- Holds the front roller of a small floor robot and swivels so that the roller trails. One per robot, 50,000 a year.
- Datum: swivel axis, heights from the floor, mm.
- Roller: crowned, 16 across in the middle and 14.4 at its ends, 12 wide, on a steel pin 2 x 16, axis at z 8. The roller must trail far enough to steer itself.
- Stem: steel pin of 3 from above, turning in a chassis sleeve 12 long; its last 5 are knurled and its tip reaches z 15.2.
- The chassis recess round it is 36.4 across at its mouth, z 8, with its ABS roof at z 21. The roof carries the weight.
- Load: 2.3 N upright, and 2.9 N backward when the roller meets a 3 mm edge.
- Hair and dust get in; there is no grease.

The fork slides on an ABS roof without grease, so it is moulded acetal.

Trail is 9 mm. The roller then clears the stem's boss by 0.8 mm, and its outer edges, which sweep furthest, stay 0.9 mm inside the recess. The fork itself turns within a 16.5 mm radius.

A light swivel matters most at 2.3 N. The disc stays below the roof and only a small face, 4.6 mm across, touches it. Friction there and in the sleeve adds up to about 2 N mm, so roughly 0.2 N sideways at the roller turns it.

The stem presses 5.8 mm deep into a boss that reaches below the disc. Two cheeks, about 2 mm thick at the pin, hold it in 1.99 mm holes, formed by side pins in the mould. They end in round eyes 4.5 mm above the floor, which clears a 3 mm edge.

The part in OpenSCAD (millimetres):

```openscad
// Caster fork. Two cheeks under a disc, and the boss in which its stem is pressed

$fn = 96;

DRAFT = 0.7;  // on walls, ribs and bosses
END_PLAY = 0.2;
PIN_PRESS_D = 1.99;
TRAIL = 9;
ROLLER_D = 16;
ROLLER_W = 12;
CASTER_PIN_L = 16;
RECESS_Z = 21;
SLEEVE_Z = 33;
FORK_R = 16.5;
FORK_Z = 18.4;
STEM_D = 3;
STEM_L = 18;
THRUST_D = 4.6;
STEM_Z = SLEEVE_Z + END_PLAY - STEM_L;

under = FORK_Z;
axle = ROLLER_D / 2;
boss_r = STEM_D / 2 + 1.6;
boss_z = STEM_Z - 0.7;
lead_in = 0.15;
lap = 1;  // of the cheeks into the disc
eps = 0.01;

function lean(height, angle = DRAFT) = abs(height) * tan(angle);

// Both cheeks seen from the front, narrowing downward
module cheek_sections() {
    x0 = ROLLER_W / 2 + 0.1;
    x1 = CASTER_PIN_L / 2 + 0.4;
    z1 = 3;
    d = lean(under - z1);
    for (side = [0, 1])
        mirror([side, 0])
            polygon([
                [x0 + d, z1], [x1 - d, z1],
                [x1, under], [x1, under + lap],
                [x0, under + lap], [x0, under]
            ]);
}

// A cheek seen from the side, round about the axle
module cheek_outline() {
    eye = [for (a = [0 : 56])
        [TRAIL, axle] + 3.5 * [cos(215 + a * 2.5), sin(215 + a * 2.5)]];
    polygon(concat(eye, [
        [TRAIL + 4.5, under], [TRAIL + 4.5, under + lap],
        [-3, under + lap], [-3, under]
    ]));
}

module cheeks() {
    intersection() {
        rotate([90, 0, 0])
            linear_extrude(2 * FORK_R, center = true)
                cheek_sections();
        rotate([90, 0, 90])
            linear_extrude(2 * CASTER_PIN_L, center = true)
                cheek_outline();
    }
}

// Disc with its thrust face on top and the stem's boss below
module disc() {
    rotate_extrude()
        polygon([
            [0, boss_z],
            [boss_r - lean(under - boss_z), boss_z],
            [boss_r, under],
            [FORK_R, under],
            [FORK_R - 0.05, under + 1.8],
            [THRUST_D / 2 + 0.8, under + 1.8],
            [THRUST_D / 2, RECESS_Z],
            [0, RECESS_Z]
        ]);
}

module stem_hole() {
    r = (STEM_D - 0.01) / 2;
    rotate_extrude()
        polygon([
            [0, boss_z - eps],
            [r, boss_z - eps],
            [r, RECESS_Z - lead_in],
            [r + lead_in + eps, RECESS_Z + eps],
            [0, RECESS_Z + eps]
        ]);
}

module fork() {
    difference() {
        union() {
            cheeks();
            disc();
        }
        stem_hole();
        translate([0, TRAIL, axle])
            rotate([0, 90, 0])
                cylinder(d = PIN_PRESS_D, h = 2 * CASTER_PIN_L, center = true);
    }
}

fork();
```
